Beds bump the sides of a hospital robot, and a guard behind each 3 mm side skirt must keep it off the drive wheel under 250 N at its lower edge, leading the push into the belly pan. Measured from the skirt's outer face, the axle's line and the floor, the 200 mm tyre's side is 32 mm in, the pan's wall 115 mm in, and a steel ledge overhead has its underside at 263 mm, with holes for four M4 screws 52 and 76 mm in, at ±172 mm. Ballast on the swinging axle arm comes to 60 mm in, between 140 and 206 mm behind the axle and up to 202 mm high; 400 guards a year.

The guard is bent from 2 mm 5052-H32 sheet. Its face lies 0.5 mm behind the skirt, so a push reaches it at once. Gussets at ±157 mm run in to 0.5 mm from the pan's wall, 228 to 250 mm up, and lean on it there. As the push comes in lower, it also twists the feet, which needs a test. The gussets rise to 206 mm at 58 mm in, which takes them over the ballast.

A 16 mm lip stiffens the lower edge. Lip and strip below the windows have a section modulus of 139 mm³; 250 N in the middle of a 314 mm span gives 141 MPa, under the sheet's yield point of about 195 MPa. It bends 1.3 mm, and the lip is 12.5 mm from the tyre.

Two windows of 120 × 70 mm save mass. Two feet bend outward under the ledge, each with two rivet nuts, so the screws go in from above.

The model, in CadQuery:

```python
"""Wheel guard. Keeps the side skirt off the tyre: it hangs from the ledge by two feet, and its gussets lead a knock into the belly pan."""

import cadquery as cq

BASE_W = 580
SKIN = 3  # ABS and acrylic sheet
SKIRT_TOP = 269
WHEEL_GUARD_W, WHEEL_GUARD_IN, WHEEL_GUARD_Z, WHEEL_GUARD_LIP = 316, SKIN + 0.5, (114, 250), 16  # backs the side skirt beside the drive wheel
WHEEL_GUARD_WINDOW, WHEEL_GUARD_WINDOW_Z, WHEEL_GUARD_WINDOW_PITCH = (120, 70), 185, 146
WHEEL_GUARD_KNEES, WHEEL_GUARD_FOOT, WHEEL_GUARD_FOOT_X = [(-22, 120), (-58, 206)], (48, 26), -64  # its gussets pass over the bogie's weights
WHEEL_GUARD_SCREWS = [(WHEEL_GUARD_FOOT_X + x, y) for x in (-12, 12) for y in (-172, 172)]
TUBE = 30
PLATE = 3  # steel sheet, bent at a radius of one thickness
LEDGE_TOP = SKIRT_TOP - SKIN
RAIL_TOP = LEDGE_TOP - PLATE
RAIL_Y = 157
PAN_Y = RAIL_Y + TUBE / 2 + PLATE
ALU = 2  # aluminium sheet, bent at a radius of one thickness
RIVET_NUT_HOLE = {4: 6, 5: 7}
RIVET_NUT_SINK = 0.75


def rivet_holes(body, d, points, z):
    """Countersunk seats for rivet nuts, in the wall whose top face lies at z."""
    hole = RIVET_NUT_HOLE[d]
    return (
        body.copyWorkplane(cq.Workplane("XY", origin=(0, 0, z)))
        .pushPoints(points)
        .cskHole(hole, hole + 2 * RIVET_NUT_SINK, 90, depth=PLATE)
    )


WHEEL_GUARD_REACH = BASE_W / 2 - PAN_Y - 0.5

(low, high), (foot_l, foot_w) = WHEEL_GUARD_Z, WHEEL_GUARD_FOOT
face, side = -WHEEL_GUARD_IN, WHEEL_GUARD_W / 2  # outer faces of the web and the gussets
hem = WHEEL_GUARD_KNEES[0][1]
gusset = [(0, hem), *WHEEL_GUARD_KNEES, (-WHEEL_GUARD_REACH, high - 22), (-WHEEL_GUARD_REACH, high), (0, high)]


def block(inset, radius):
    """The channel's envelope, inset from its outer faces, with the bends rounded."""
    return (
        cq.Workplane("XY", origin=(-WHEEL_GUARD_REACH, 0, hem))
        .box(WHEEL_GUARD_REACH + face - inset, WHEEL_GUARD_W - 2 * inset, high - hem, centered=(False, True, False))
        .edges("|Z and >X")
        .fillet(radius)
    )


# web and gussets
guard = (
    block(0, 2 * ALU)
    .cut(block(ALU, ALU))
    .intersect(cq.Workplane("XZ").polyline(gusset).close().extrude(WHEEL_GUARD_W, both=True))
)

# lip
lip = (
    cq.Workplane("XZ")
    .moveTo(face - WHEEL_GUARD_LIP, low)
    .lineTo(face - 2 * ALU, low)
    .tangentArcPoint((face, low + 2 * ALU), relative=False)
    .lineTo(face, hem + ALU)
    .lineTo(face - ALU, hem + ALU)
    .lineTo(face - ALU, low + 2 * ALU)
    .tangentArcPoint((face - 2 * ALU, low + ALU), relative=False)
    .lineTo(face - WHEEL_GUARD_LIP, low + ALU)
    .close()
    .extrude(side - ALU / 2 - 4 * ALU, both=True)
)

# feet
foot = (
    cq.Workplane("YZ", origin=(WHEEL_GUARD_FOOT_X, 0, 0))
    .moveTo(side - ALU, high - ALU)
    .lineTo(side - ALU, RAIL_TOP - 2 * ALU)
    .tangentArcPoint((side + ALU, RAIL_TOP), relative=False)
    .lineTo(side + foot_w, RAIL_TOP)
    .lineTo(side + foot_w, RAIL_TOP - ALU)
    .lineTo(side + ALU, RAIL_TOP - ALU)
    .tangentArcPoint((side, RAIL_TOP - 2 * ALU), relative=False)
    .lineTo(side, high - ALU)
    .close()
    .extrude(foot_l / 2, both=True)
)
guard = guard.union(lip).union(foot).union(foot.mirror("XZ"))

# windows
windows = (
    cq.Workplane("YZ", origin=(0, 0, WHEEL_GUARD_WINDOW_Z))
    .rarray(WHEEL_GUARD_WINDOW_PITCH, 1, 2, 1)
    .rect(*WHEEL_GUARD_WINDOW)
    .extrude(-WHEEL_GUARD_LIP)
    .edges("|X")
    .fillet(12)
)
guard = guard.cut(windows)

result = rivet_holes(guard, 4, WHEEL_GUARD_SCREWS, RAIL_TOP)
```
